Wires pass through the middle of a hollow motor and reducer in a robot's forearm drive, and this part keeps them off the rotor, which spins at 3,200 rpm. It turns slowly with the output flange, which holds it in a 20.14 mm bore, 10 mm long; measured from that flange's outer face, the motor's 28 mm bore ends at 230 mm, and the part must reach past it. Plastic bushes of 15.9 mm diameter, 11 mm long, go into both ends to protect the wires, side pull is about 10 N, the place is dry, and 200 are used each year.

A plain tube does the whole job, so I saw it from drawn stainless tube of 20 x 2 mm and deburr it. It needs no coating, and both diameters are used as drawn.

The 16 mm inside takes the bushes. The 20 mm outside fits the flange and leaves (28 - 20) / 2 = 4 mm to the rotor all round.

The tube is held at one end only, because the other lies behind the motor. With 224 mm free, a 10 N pull at the tip bends it 10 x 224³ / (3 x 193,000 x 4,637) = 0.04 mm, far less than the gap. The bond must set with the tube held straight, as 0.14 mm of play over 10 mm could put its tip 3 mm off.

At 234 mm long it stands 4 mm out of the motor's tail, so wires leaving it don't touch the rotor's edge.

The model, in build123d:

```python
"""Guide tube. Z = 0 is its free end, behind the motor; the flange's outer face is at Z = 234."""

from typing import NamedTuple
from build123d import *

class Ring(NamedTuple):
    """A plain ring or tube."""
    bore: float
    outside: float
    width: float


class Motor(NamedTuple):
    flange: float
    thick: float
    pcd: float
    screw: float
    spigot: float
    body: float
    length: float
    shaft: float
    reach: float
    bore: float
    socket: tuple
    mouth: str
    setback: float = 4  # of the socket's housing from the flange


LEAD_IN = 0.6
ROLL_MOTOR_SEAT = -63
ROLL_FACE = 37
ROLL_MOTOR = Motor(88, 8, 100, 6, 60, 86, 130, 36, 23, 28, (11, 26), "-Z")
GUIDE_TUBE = Ring(16, 20, ROLL_FACE - ROLL_MOTOR_SEAT + ROLL_MOTOR.length + 4)


def polygon(plane, *points):
    with BuildSketch(plane) as sketch:
        with BuildLine():
            Polyline(*points, close=True)
        make_face()
    return sketch.sketch


def broken(profile, size=LEAD_IN):
    """An anticlockwise lathe profile (r, z) with a chamfer on each square outside corner."""
    points = []
    for before, corner, after in zip(profile[-1:] + profile[:-1], profile, profile[1:] + profile[:1]):
        a, b = Vector(corner) - Vector(before), Vector(after) - Vector(corner)
        if corner[0] and a.cross(b).Z > 0 and abs(a.dot(b)) < 1e-6:
            cut = min(size, 0.3 * a.length, 0.3 * b.length)
            points += [(p.X, p.Y) for p in (Vector(corner) - a.normalized() * cut, Vector(corner) + b.normalized() * cut)]
        else:
            points.append(corner)
    return points


def spun(profile, size=LEAD_IN):
    revolve(polygon(Plane.XZ, *(broken(profile, size) if size else profile)), Axis.Z)


def sleeve(bore, outside, z0, z1):
    return [(bore / 2, z0), (outside / 2, z0), (outside / 2, z1), (bore / 2, z1)]


with BuildPart() as tube:
    spun(sleeve(GUIDE_TUBE.bore, GUIDE_TUBE.outside, 0, GUIDE_TUBE.width), 0)

result = tube.part
```
